The body of a bench hand plane slides on the wood and carries everything else. Distances run back from the cutting edge and up from the sole, in mm.
- Blade: 44.5 wide, 2 thick, at 45°, bevelled 25° underneath. Gap ahead of it: 0.8 or less to 2 or more.
- Blade carrier, 43.5 wide, sliding 2 forward: feet 3.5 up (7 to 26.5 back) and 15 up (26.5 to 48.5 back); central groove 6.2 wide, 17.5 high, ending 37 back; two M5 screws 35 back, ±11.5, tips 6 up.
- Its M5 setting screw enters from behind, 46 back, 8.5 up, 7 to 9 deep.
- Knob: 40 ahead; foot 30.6 across, recess 16.5 × 12 deep, chamfered 1.5 at its mouth; M6 rod.
- Handle: underside 8 up, 26 wide, 95 to 172.5 back; recesses 8 × 4.5 deep (109 back) and 16.5 × 12 deep (157 back), both chamfered 1.5 at the mouth; M6 rod leaning 26° forward through 155.5 back, 14 up.
- Handle push 150 N.
- Length 210 to 260, width up to 60, at least 0.5 kg; sole flat within 0.05, sides square.
- 10,000 yearly.

Weight, stiffness and a sole that can be ground flat point to cast iron, sand cast and milled, with sole and sides ground last.

The body is 235 × 54 mm. The mouth is 46.5 mm wide, 1 mm clear of the blade on each side, and starts 2.5 mm ahead of the edge; the carrier's 2 mm of travel closes that to 0.5. Only 3.75 mm of floor is left beside it, so the side walls are about 25 mm high there; they reach 34.5 mm further back. With the carrier back, a 45° ramp behind the mouth supports the blade from the heel of its bevel.

The high seat bears only from 39 to 45 mm back, behind the screws. They stand over a face 1 mm lower, so they pull the carrier on to both seats. A 6 mm rib guides it.

The setting screw's hole leans 10°, so that drill and tap pass over the 8 mm handle pad. The seat's rear face leans equally, giving the drill a square start. Bosses inside the handle recesses give the M6 rods their thread depth.

CAD program (CadQuery, mm):

```python
"""Body. The frog is the blade carrier, the tote is the handle."""

from math import radians, tan
import cadquery as cq

BED_ANGLE = 45
ON_BED = cq.Location((0, 0, 0), (1, 0, 0), BED_ANGLE)
STOCK, DRAFT = 1.5, 1.5  # on machined faces and on walls of the castings
PITCH = {4: 0.7, 5: 0.8, 6: 1, 8: 1.25}
HALF, TOE, TOE_CORNER, HEEL_CORNER, HEEL, TAIL = 27, -62.5, -56, 158, 165, 172.5
FLOOR, WALL, FILLET = 4, 3.5, 2
WALL_TOP = [(-64, 5), (-56, 5.5), (-41, 8), (-24, 13.5), (-6, 22), (12, 30.5), (28, 34.5), (46, 30.5), (66, 21), (91, 13), (117, 9), (158, 7), (168, 7)]
KNOB_Y, RING_IN, RING_OUT, RING_TOP = -40, 16.5, 20, 7
PAD_FRONT, PAD_HALF, PAD_TOP = 94, 14, 8
MOUTH_FRONT, MOUTH_BACK, MOUTH_HALF, MOUTH_R = -2.5, 3.5, 23.25, 1.5
RAMP_S, RAMP_L, RAMP_R = 5.5, 8, 3  # flush with the bed when the frog is fully back, as it stands
LOW_SEAT, HIGH_SEAT, SEAT_FRONT, SEAT_BACK, SEAT_HALF, SEAT_R = 3.5, 15, 30, 45, 17, 4
LAND_FRONT, FIX_BOSS = 39, 14  # the high seat bears only behind the screws, so that they pull the frog on to both seats
GUIDE_W, GUIDE_TOP, GUIDE_FRONT, GUIDE_KNEE, GUIDE_BACK = 6, 17, 11, 23, 31  # rib that guides the frog
BOSS_D, KNOB_BOSS_TOP, NIB_Y, NIB_D, NIB_TOP = 14, 15, 109, 7, 11.5
ROD_D, ROD_IN, ROD_LEAN, ROD_FOOT, TOTE_BOSS_Y = 6, 8, 26, (0, 155.5, 14), 157
FROG_TRAVEL = 2
FIX_X = 11.5
FIX_Y = 35
FIX_D = 5
FIX_L = 16
FIX_FLOOR = 21
FEED_LEAN = 10
FEED_Z = 8.5
FEED_D = 5
FEED_IN = 7
FEED_PLAY = 0.15
IRON_T = 2
TOTE_ROUND = 10
RECESS_DEPTH = 12


def bed(h):
    return cq.Plane(ON_BED * cq.Location((0, 0, h)))


LOW_FRONT = MOUTH_FRONT + 0.2
FEED = cq.Location((0, SEAT_BACK + (HIGH_SEAT - FEED_Z) * tan(radians(FEED_LEAN)), FEED_Z), (1, 0, 0), FEED_LEAN - 90)
TOTE_ROD = cq.Location(ROD_FOOT, (1, 0, 0), ROD_LEAN)
KNOB_ROD = cq.Location((0, KNOB_Y, KNOB_BOSS_TOP))
FIXINGS = [(-FIX_X, FIX_Y), (FIX_X, FIX_Y)]
FIX_IN = FIX_L - 1 - (FIX_FLOOR - FIX_BOSS)


def outline(corners):
    """A face from corners (u, v) or (u, v, radius)."""
    points = [c[:2] for c in corners]
    sketch = cq.Sketch().polygon(points + points[:1])
    for c in corners:
        if len(c) > 2:
            nearest = cq.selectors.NearestToPointSelector((c[0], c[1], 0))
            sketch = sketch.reset().vertices(nearest).fillet(c[2])
    return sketch.reset()


def rounded(width, length, corner):
    """A rectangle with rounded corners."""
    return cq.Sketch().rect(width, length).vertices().fillet(corner).reset()


def both_sides(half):
    return half + [(-x, *rest) for x, *rest in reversed(half)]


def turned(corners):
    """A solid of revolution about z from corners (r, z) or (r, z, radius)."""
    return cq.Workplane("XZ").placeSketch(outline(corners)).revolve(360, (0, 0, 0), (0, 1, 0))


def tap_depths(d, screw_in):
    """Depths of thread and of drilling for a screw that goes so far in."""
    return screw_in + 1.5 * PITCH[d], screw_in + 3 * PITCH[d] + 0.1


def tapped(d, screw_in):
    """A blind tapped hole, down from z = 0."""
    thread, drill = tap_depths(d, screw_in)
    core = (d - PITCH[d]) / 2
    return turned([(0, 2), (d / 2, 2), (d / 2, -thread), (core, -thread), (core, -drill), (0, -drill - 0.6 * core)])


def boss(d, base, top):
    """A drafted boss, filleted into the face that it stands on."""
    foot = d / 2 + (top - base) * tan(radians(2 * DRAFT))
    return turned([(0, base - 1), (foot + FILLET + 0.5, base - 1), (foot + FILLET + 0.5, base), (foot, base, FILLET), (d / 2, top, 1), (0, top)])


def pad(width, front, back, corner, base, top, taper, filleted=True):
    """A drafted pad, filleted into the face that it stands on."""
    middle = (front + back) / 2
    part = (
        cq.Workplane("XY", origin=(0, middle, base))
        .placeSketch(rounded(width, back - front, corner))
        .extrude(top - base, taper=taper)
    )
    if filleted:
        slab = cq.Workplane("XY", origin=(0, middle, base - 0.5)).box(width + 2 * FILLET + 1, back - front + 2 * FILLET + 1, 1)
        foot = cq.selectors.BoxSelector(
            (-width / 2 - 1, front - 1, base - 0.5), (width / 2 + 1, back + 1, base + 0.5), boundingbox=True
        )
        part = part.union(slab).edges(foot).fillet(FILLET)
    return part


def body_casting():
    lean, wide = tan(radians(DRAFT)), HALF + STOCK + 0.5
    tote_pad = 2 * PAD_HALF + 1, PAD_FRONT, TAIL, TOTE_ROUND + 1, FLOOR, PAD_TOP, 5
    blank = (
        cq.Workplane("XY", origin=(0, 0, FLOOR))
        .moveTo(-wide, TOE_CORNER + 1)
        .threePointArc((0, TOE), (wide, TOE_CORNER + 1))
        .lineTo(wide, HEEL_CORNER - 1)
        .threePointArc((0, HEEL), (-wide, HEEL_CORNER - 1))
        .close()
        .extrude(35, both=True, taper=DRAFT)
    )
    part = (
        cq.Workplane("YZ")
        .spline(WALL_TOP)
        .lineTo(WALL_TOP[-1][0], -STOCK)
        .lineTo(WALL_TOP[0][0], -STOCK)
        .close()
        .extrude(2 * HALF, both=True)
    )
    # trough between the walls
    trough = outline(both_sides([(HALF - WALL, FLOOR, FILLET), (HALF - WALL + 40 * lean, FLOOR + 40)]))
    part = part.cut(cq.Workplane("XZ").placeSketch(trough).extrude(TAIL, both=True))
    part = part.union(pad(2 * MOUTH_HALF - 1, 0, SEAT_FRONT - 1, SEAT_R, FLOOR, LOW_SEAT + STOCK, 15, filleted=False))  # stock for the low seat
    # knob ring, and its boss
    ring = turned([(RING_IN - 0.3, FLOOR - 1), (RING_OUT + 1.2, FLOOR - 1), (RING_OUT - 0.5, RING_TOP, 1.5), (RING_IN, RING_TOP, 1)])
    part = part.union(ring.translate((0, KNOB_Y, 0)))
    part = part.union(boss(BOSS_D, FLOOR, KNOB_BOSS_TOP).translate((0, KNOB_Y, 0)))
    part = part.union(pad(*tote_pad))
    part = part.intersect(blank)
    part = part.union(pad(*tote_pad, filleted=False))  # the pad overhangs the heel
    back = SEAT_BACK + (HIGH_SEAT - FLOOR) * tan(radians(FEED_LEAN))
    part = part.union(pad(2 * SEAT_HALF + 3, SEAT_FRONT - 4, back, 5, FLOOR, HIGH_SEAT + STOCK, FEED_LEAN))  # high seat
    # guide rib
    rib = (
        cq.Workplane("YZ")
        .polyline([(GUIDE_FRONT, FLOOR), (GUIDE_BACK, FLOOR), (GUIDE_BACK, GUIDE_TOP), (GUIDE_KNEE, GUIDE_TOP), (GUIDE_FRONT, LOW_SEAT + STOCK)])
        .close()
        .extrude(GUIDE_W, both=True)
    )
    part = part.union(rib.intersect(pad(GUIDE_W + 2 * STOCK + 1, GUIDE_FRONT - 2, GUIDE_BACK, 1, FLOOR, GUIDE_TOP + 1, DRAFT, filleted=False)))
    # nib and boss under the tote
    part = part.union(boss(NIB_D, PAD_TOP, NIB_TOP).translate((0, NIB_Y, 0)))
    part = part.union(boss(BOSS_D, PAD_TOP, PAD_TOP + RECESS_DEPTH).translate((0, TOTE_BOSS_Y, 0)))
    return part.cut(cq.Workplane(cq.Plane(TOTE_ROD)).circle(BOSS_D).extrude(10))


casting = body_casting()
part = casting.intersect(cq.Workplane("XY").box(2 * HALF, 2 * TAIL + 2, 50, centered=(True, True, False)))  # sole and sides

# low seat and flanks of the guide
for side in (-1, 1):
    part = part.cut(
        cq.Workplane("XY", origin=(side * (MOUTH_HALF + GUIDE_W / 2) / 2, (LOW_FRONT + SEAT_FRONT) / 2, LOW_SEAT))
        .placeSketch(rounded(MOUTH_HALF - GUIDE_W / 2, SEAT_FRONT - LOW_FRONT, SEAT_R))
        .extrude(GUIDE_TOP)
    )
part = part.cut(cq.Workplane("XY", origin=(0, GUIDE_FRONT / 2, LOW_SEAT)).rect(MOUTH_HALF, GUIDE_FRONT).extrude(GUIDE_TOP))

# high seat
part = part.cut(cq.Workplane("XY", origin=(0, SEAT_BACK - 3, HIGH_SEAT)).rect(2 * SEAT_HALF + 4, 10).extrude(5))

# relief round the screws
guide = cq.Workplane("XY", origin=(0, GUIDE_FRONT, FIX_BOSS)).rect(GUIDE_W, 2 * (GUIDE_BACK - GUIDE_FRONT)).extrude(5)
relief = cq.Workplane("XY", origin=(0, LAND_FRONT - 8, FIX_BOSS)).rect(2 * SEAT_HALF + 4, 16).extrude(5).cut(guide)
part = part.cut(relief)

# mouth, and the ramp behind it
part = part.cut(
    cq.Workplane("XY", origin=(0, (MOUTH_FRONT + MOUTH_BACK) / 2, 0))
    .placeSketch(rounded(2 * MOUTH_HALF, MOUTH_BACK - MOUTH_FRONT, MOUTH_R))
    .extrude(LOW_SEAT + STOCK + 0.5)
)
part = part.cut(
    cq.Workplane(bed(-IRON_T))
    .center(0, RAMP_S)
    .placeSketch(rounded(2 * MOUTH_HALF, RAMP_L, RAMP_R))
    .extrude(10)
)

for x, y in FIXINGS:
    part = part.cut(tapped(FIX_D, FIX_IN).translate((x, y, FIX_BOSS)))
for rod in (KNOB_ROD, TOTE_ROD):
    part = part.cut(cq.Workplane(obj=tapped(ROD_D, ROD_IN).val().moved(rod)))
part = part.cut(cq.Workplane(obj=tapped(FEED_D, FEED_IN + FROG_TRAVEL + FEED_PLAY).val().moved(FEED)))

result = part
```
